- The handle of a chuck key: two hands pull on it in opposite directions.
- It passes through a finished 10.00 mm cross hole in a hardened steel stem 18 mm across, and is centred there.
- It must stay centred in daily use and be quick to fit.
- Load: 500 N from each hand must give 100 N m, without bending the bar for good.
- Bare hands, oil and coolant; no sharp ends.
- Yearly need: 5,000.

To give 100 N m, two hands of 500 N must pull 100 mm from the stem's axis. A hand is some 90 mm wide and needs 45 mm of bar beyond each of these points, so the length is 2 × (100 + 45) = 290. A length of 220 would leave only 10 mm there: hands that are wholly on such a bar pull 110 - 45 = 65 mm from the axis and give 2 × 500 × 0.065 = 65 N m.

The bar bends most where it leaves the stem, 91 mm from the hand: 500 × 91 = 45,500 N mm. On a diameter of 9.9 this gives 45,500 / 95 = 480 MPa, so I use hardened 42CrMo4.

An interference fit replaces a fastener, but a bar that was tight all along would have to be forced through for half its length. Only the middle 18 mm, as long as the hole, is 10.02. The rest is 9.9 and slides in freely, so the press works over the last 18 mm alone and the tight length then keeps the bar where it is. It has no shoulder to find the middle, so a stop under the press must end the stroke when both ends stand out alike.

The bar is sawn, faced, chamfered by 1 mm at the ends, hardened, and ground centreless to its two diameters.

The part in OpenSCAD (millimetres):

```openscad
// Key bar.

$fn = 96;

RIM_CHAMFER = 1;
KEY_D = 18;
KEY_BAR_D = 10;
// room for a whole hand, 90 wide, centred 100 from the stem's axis
KEY_BAR_L = 290;
// only the bar's middle is tight in the shank
PRESS = 0.02;
KEY_BAR_PLAY = 0.1;

module chamfered_cylinder(r, h, c) {
    hull() {
        cylinder(r = r, h = h - 2 * c, center = true);
        cylinder(r = r - c, h = h, center = true);
    }
}

module bar() {
    union() {
        chamfered_cylinder((KEY_BAR_D - KEY_BAR_PLAY) / 2, KEY_BAR_L, RIM_CHAMFER);
        cylinder(r = (KEY_BAR_D + PRESS) / 2, h = KEY_D, center = true);
    }
}

bar();
```
